Job: carry force from a crosshead to a slot in a swinging jaw, without scuffing either. It turns on a hardened needle, 4.00 mm in diameter, held at both ends in a fork with 6.6 mm between its cheeks. It runs in a hardened, ground slot 6.00 mm wide, in a tongue 6 mm thick that enters the same fork.

Each stroke it travels about 6 mm toward the jaw's pivot and part of the way back, greased, pressed against one wall or the other. The worst push in gripping is 481 N. Play in the slot shows up directly as play at the fingers: with the jaws closed the roller sits 15 mm from the pivot, and the fingers grip 30 mm above the pivot. We need 2,000 a year.

The needle and the slot leave a wall of under 1 mm, and it is pressed between two hardened surfaces. So it is 100Cr6, turned with grinding stock, hardened right through and ground inside and out.

The outside is 5.96 mm: 0.04 mm of play lets it roll on one wall without rubbing the other. The bore is 4.03 mm for a greased running fit, which leaves a wall of 0.97 mm. The two plays add up to 0.07 mm, and the lever doubles them: 0.07 x 30 / 15 = 0.14 mm at the fingers with the jaws closed. In a grip the air holds this play to one side. Over the 5.4 mm between the bore's chamfers the needle sees about 481 / (4 x 5.4) = 22 MPa.

The length equals the tongue's thickness, so nearly the whole wall carries load, and 0.3 mm stays free at each cheek. The outer edges are broken by only 0.2 mm to keep that contact long; the bore has 0.3 mm, which leads the needle in.

The part in FreeCAD (millimetres):

```python
"""Cam roller."""

import FreeCAD as App
import Part
from FreeCAD import Vector

EDGE = 0.3  # broken edges and lead-ins
CAM_SLOT_W = 6
TONGUE_W = 6
CAM_PIN_D = 4
ROLLER_D, ROLLER_BORE, ROLLER_EDGE = CAM_SLOT_W - 0.04, CAM_PIN_D + 0.03, 0.2

# Runs on the cam pin and in the jaw's slot
roller = Part.makeCylinder(ROLLER_D / 2, TONGUE_W)
rims = [e for e in roller.Edges if isinstance(e.Curve, Part.Circle)]
roller = roller.makeChamfer(ROLLER_EDGE, rims)
roller = roller.cut(Part.makeCylinder(ROLLER_BORE / 2, TONGUE_W + 2, Vector(0, 0, -1)))
bore_rims = [
    e for e in roller.Edges
    if isinstance(e.Curve, Part.Circle) and abs(e.Curve.Radius - ROLLER_BORE / 2) < 1e-4
]
roller = roller.makeChamfer(EDGE, bore_rims)

result = roller
Part.show(result)
```
